This is the outer wall of a disinfection robot's round body, 364 mm across, wiped daily; 200 a year. It is lowered over two decks of 179 radius.

Heights from the lower deck's top, azimuth from the front:
- It runs from -16 to 612, between a base cowl and a top cover.
- Doors at 60, 180, 300°: 41.8° wide, from 6 to 556, turning flush with the wall.
- Filter fronts at 120, 240°: 38° wide, 8 to 63, pulled out by their upper edge. Above them, air ducts 78 square inside, centred at 124, must blow out but admit no finger.
- Air sensor at 120°, height 194: 24 grommet.
- Front: a bottle 130 wide and pumps, reached between 124 and 482. A console hangs by hooks at ±27° on a sill at 511.5, open above for its buttons, and takes M3 screws at ±25.5°, height 292.
- Handle brackets at ±106.5°, height 580: M5 screws 16 apart, clamping the wall to blocks inside.

The wall is round and full of openings, so I cut everything flat by laser and roll it afterwards. The door, filter and front windows keep their blanks, on tabs 10 mm wide and 50 mm apart, until the seam is welded; then the tabs are sawn through and filed flush. Without the blanks only 72 of the wall's 628 mm of height would be left at a door, and the sheet would kink there and stay flat beside it. One 1.5 mm sheet of 5052 aluminium makes the whole cylinder, with 1.5 mm of room round the decks. The seam is welded at 147°, in the solid strip between a filter and the rear door, and ground flush before powder coating.

Door windows are 43.8° wide, which leaves about 3 mm on every side of a door. The filter windows stop 5 mm above the filter fronts, as a grip for fingernails. The air outlets are fields of 6 mm holes at 7.5 mm pitch.

At the front, the lower window is 133 mm wide for the bottle. The upper one spans 62° and is open at the top, and its lower edge is the console's sill. That leaves strips only 23 mm wide beside the doors up there, so the handle's load must go through the clamped blocks and not through the sheet. Clinch nuts take the console's M3 screws, as 1.5 mm is too thin to tap. They stand 1.5 mm inside the wall, which uses up the room at the upper deck, so the strips beside the lower window are pulled out by a millimetre or so by hand while the nuts pass it.

CAD program (build123d, mm):

```python
"""Body skin. Heights count from the floor, with the lower deck's top at 328; azimuths count from the front (-y) toward +x."""

import math
from functools import cache
from build123d import *

DOORS = (60, 180, 300)
SIDES = (120, 240)
PLATE_T = 6
LOWER_DECK_Z = 322
LOWER_DECK_TOP = LOWER_DECK_Z + PLATE_T
MIDDLE_WAY = 24
AIR_SENSOR = (52, 36, 24)
BODY_R = 182
SKIN_T = 1.5
SKIN_Z = 312
SKIN_TOP = 940
CONSOLE_HOOK_Z = 850
CONSOLE_BLOCK_H = 20
CONSOLE_SCREW_AT = 25.5
CONSOLE_SCREW_Z = 620
CLINCH_HOLE = 4.2
FILTER_Z, FILTER_TOP, FILTER_HALF, PULL_GAP = 336, 391, 19, 5
GRILLE_Z = 452
GRILLE_PITCH = 7.5
GRILLE_HOLE = 6
OUTLET_HOLES = (10, 11)
HANDLE_Z = 908
HANDLE_AT = 106.5
HANDLE_SCREW_X = 8
PLASMA_R = (110, 170)
PLASMA_H = 182
WINDOW_HALF = 21.9
DOOR_L = 542
END_T = 4
DOOR_GAP = 3
PIVOT_SHOULDER = 10  # a door stands on its lower bearing, and has 2 of float under the upper one
DOOR_Z = LOWER_DECK_TOP + PIVOT_SHOULDER + DOOR_L / 2
SHELF_Z = 452
CRADLE_TOP = 812
FRONT = (0, -1, 0)
CUT = Mode.SUBTRACT


def cos(degrees):
    return math.cos(math.radians(degrees))


def sector(azimuth):
    return Rot(0, 0, azimuth)


def facing(point, axis):
    return Location(Plane(origin=point, z_dir=axis))


def radial(r, azimuth, z):
    """On a round wall: z points outward and y up."""
    return sector(azimuth) * Pos(0, -r, z) * Rot(90, 0, 0)


def within(frames, places):
    return [frame * place for frame in frames for place in places]


def perforation(counts, azimuth, z):
    """A staggered field of holes in the body's round."""
    columns, rows = counts
    return [radial(BODY_R, azimuth + math.degrees((i - (columns - 1 - j % 2) / 2) * GRILLE_PITCH / BODY_R), z + (j - (rows - 1) / 2) * GRILLE_PITCH * cos(30))
            for j in range(rows) for i in range(columns - j % 2) if i % (columns - 1 - j % 2) or j % (rows - 1)]


FLIP = Rot(0, 180, 0)
HANDLES_AT = [sector(HANDLE_AT) * Pos(0, 0, HANDLE_Z), sector(-HANDLE_AT) * Pos(0, 0, HANDLE_Z) * FLIP]
AIR_SENSOR_AT = sector(SIDES[0]) * Pos(0, -sum(PLASMA_R) / 2, LOWER_DECK_TOP + PLASMA_H)
AIR_PORT = radial(BODY_R, SIDES[0], AIR_SENSOR_AT.position.Z + AIR_SENSOR[2] / 2)


def outline(corners):
    """A sketch through corners (x, y), rounded where one is (x, y, radius)."""
    if sum(a[0] * b[1] - a[1] * b[0] for a, b in zip(corners, corners[1:] + corners[:1])) < 0:
        corners = corners[::-1]
    with BuildSketch() as sketch:
        Polygon(*[c[:2] for c in corners], align=None)
        for c in corners:
            if len(c) == 3 and c[2] > 0:
                fillet(sketch.vertices().sort_by_distance((c[0], c[1], 0))[0], c[2])
    return sketch.sketch


def turned(corners, mode=Mode.ADD):
    revolve(Plane.XZ * outline(corners), Axis.Z, mode=mode)


def swept(corners, azimuth, half, mode=Mode.ADD):
    """A section (radius, height) turned from half before an azimuth to half past it."""
    revolve(sector(azimuth - 90 - half) * (Plane.XZ * outline(corners)), Axis.Z, 2 * half, mode=mode)


def ring_section(r0, r1, z0, z1):
    return [(r0, z0), (r1, z0), (r1, z1), (r0, z1)]


def pierced(places, d, reach):
    """Holes through a curved wall."""
    with Locations(*places):
        Cylinder(d / 2, 2 * reach, mode=CUT)


GRILLE = [place for a in SIDES for place in perforation(OUTLET_HOLES, a, GRILLE_Z)]
CONSOLE_SCREWS = [radial(BODY_R, side * CONSOLE_SCREW_AT, CONSOLE_SCREW_Z) for side in (1, -1)]


@cache
def make_body_skin():
    """One rolled sheet; its welded seam is ground flush."""
    door = DOOR_L / 2 + END_T + DOOR_GAP
    windows = [(a, WINDOW_HALF, DOOR_Z - door, DOOR_Z + door) for a in DOORS]
    windows += [(a, FILTER_HALF + 0.3, FILTER_Z - 1, FILTER_TOP + PULL_GAP) for a in SIDES]
    windows += [(0, 21.5, SHELF_Z - 3, CRADLE_TOP + 10), (0, 31, CONSOLE_HOOK_Z - CONSOLE_BLOCK_H / 2 - 0.5, SKIN_TOP)]  # to bottle, pumps and buttons
    with BuildPart() as part:
        turned(ring_section(BODY_R - SKIN_T, BODY_R, SKIN_Z, SKIN_TOP))
        for azimuth, half, z0, z1 in windows:
            swept(ring_section(BODY_R - 5, BODY_R + 5, z0, z1), azimuth, half, CUT)
        pierced(GRILLE, GRILLE_HOLE, 4)
        pierced([AIR_PORT], MIDDLE_WAY, 4)
        pierced(CONSOLE_SCREWS, CLINCH_HOLE, 4)
        pierced(within(HANDLES_AT, [facing((side * HANDLE_SCREW_X, -BODY_R, 0), FRONT) for side in (-1, 1)]), 6, 4)
    return part.part


result = make_body_skin()
```
